The back of a small robot's white ABS skirt, 2 mm thick, has a service opening 230 wide and 190 high with 8 mm corners, closed by a flush hatch of the same sheet that is half a millimetre smaller all round. This part sits behind the skirt, stays with it, and gives the hatch a seat and four M4 screw points at 105 mm either side of the opening's centre and 75 mm above and below it. Students open the hatch with a hex key whenever they change a fuse, so the threads must last and hands must get in easily; 5 are needed a year.

The hatch lies flush, so its seat must stand behind the skirt and show inside the opening. A flat frame cut from ABS sheet can be glued to the ABS skirt, and five a year need no tool beyond the laser.

Threads cut in plastic would wear out, so the four holes take M4 heat-set inserts. They are 5.6 mm, to suit the usual M4 insert. In a 5 mm hole, 0.6 too small, it would start askew and push melted ABS up onto the seat. If the insert's maker gives another figure, the holes are cut to that. The sheet is 6 thick to hold their full 6 mm length.

The strips are 24 wide. At the sides 17 mm shows inside the opening, for screws and seat, and 7 mm is bonded behind the skirt. Along the top it is 12 and 12.

There is no bar along the bottom. The two lower screws sit in the legs, which end 15 mm below them, and hands and leads pass straight over the opening's lower edge.

The model, in OpenSCAD:

```openscad
// Hatch frame.

$fn = 96;
eps = 0.01;

SIDES = [1, -1];
QUARTERS = [for (sy = [-1, 1], sx = SIDES) [sx, sy]];
HATCH_H = 190;
HATCH_SCREWS = [for (q = QUARTERS) [q.x * 105, q.y * 75]];
FRAME_W = 24;
FRAME_T = 6;
FRAME_X = 110;
FRAME_FOOT = -90;
FRAME_R = 3;

height = (HATCH_H + FRAME_W) / 2 - FRAME_FOOT;

// Rounds both the outer and the inner corners.
module round_corners(r) {
    offset(r = r) offset(r = -2 * r) offset(delta = r) children();
}

module outline() {
    difference() {
        translate([-FRAME_X - FRAME_W / 2, FRAME_FOOT])
            square([2 * FRAME_X + FRAME_W, height]);
        translate([-FRAME_X + FRAME_W / 2, FRAME_FOOT - eps])
            square([2 * FRAME_X - FRAME_W, height - FRAME_W + eps]);
    }
}

linear_extrude(FRAME_T)
    difference() {
        round_corners(FRAME_R) outline();
        for (p = HATCH_SCREWS)  // for M4 heat-set inserts
            translate(p) circle(d = 5.6);
    }
```
